Inside a drone's nose, 0.4 kg of electronics, among them a 300 W converter that must shed its heat, need one carrier that lifts out as a unit; 300 a year. The datum is the centreline at the rear pair of support bosses, with forward positive. The bosses stand at ±78 mm, at 0 and 101 mm, and take 2.9 mm screws. Fixed by M3 screws from above are the converter (±47 mm, at 9 mm), a radio (52 mm left, at 36 and 94 mm) and a satellite receiver (±29 mm, at 113 mm). A camera lead in a grommet for a 10 mm hole drops through 33 mm right, at 77 mm. Other leads go down 68 to 84 mm right, at 13 to 39 mm. Pillars 10 mm across stand at ±80 mm, at -13 mm. The bay is 220 mm wide and ends about 145 mm ahead, its front corners cut off.

A flat plate is enough: the load is only 0.4 kg on four bosses. Aluminium spreads the converter's heat, which a plastic tray would hold in. I laser-cut 5052-H32, so there is no tool to pay for.

- At 3 mm thick, the plate gives the M3 screws six turns of thread, and the units need no nuts underneath. Their six holes are drilled and tapped after cutting.
- The outline is 168 × 145 mm. Its front corners slope with the nose, and its rear edge is cut back round the pillars.
- Both sides are notched to 58 mm from the centreline, from 6 to 49 mm ahead of the datum. The leads on the right pass down there without a hole to thread them through.
- The camera's lead has its own 10 mm hole, so that the grommet guards it from the cut edge.
- Corners have a 3 mm radius.

The model, in FreeCAD:

```python
"""Electronics tray. x points left and -y ahead; the brief's datum, at the rear pair of bosses, is y = -111. The underside is z = 0."""

import FreeCAD as App
import Part
from FreeCAD import Vector

TRAY = 3
TRAY_SCREWS = [(x, y) for x in (78, -78) for y in (-111, -212)]
CONVERTER = (0, -120)
RADIO = (52, -176)
RECEIVER = (0, -224)
UNIT_SCREWS = [(CONVERTER[0] + s * 47, CONVERTER[1]) for s in (1, -1)] + [(RADIO[0], RADIO[1] + s * 29) for s in (1, -1)] + [(RECEIVER[0] + s * 29, RECEIVER[1]) for s in (1, -1)]
TRAY_HOLE = (-33, -188)


def both_sides(half):
    """A whole outline from its +x half."""
    return [*half, *[(-x, y) for x, y in half[::-1] if x]]


def hole(x, y, radius):
    return Part.makeCylinder(radius, TRAY + 2, Vector(x, y, -1))


outline = both_sides([(36, -244), (70, -238), (84, -218), (84, -168), (58, -160), (58, -117), (84, -117), (84, -104.5), (72, -104.5), (64, -99)])
points = [Vector(x, y, 0) for x, y in outline]
part = Part.Face(Part.makePolygon(points + points[:1])).extrude(Vector(0, 0, TRAY))
part = part.makeFillet(3, [e for e in part.Edges if e.BoundBox.ZLength > TRAY / 2])

holes = [hole(x, y, 1.6) for x, y in TRAY_SCREWS]
holes += [hole(x, y, 1.5) for x, y in UNIT_SCREWS]
holes.append(hole(*TRAY_HOLE, 5))

result = part.cut(holes)
Part.show(result)
```
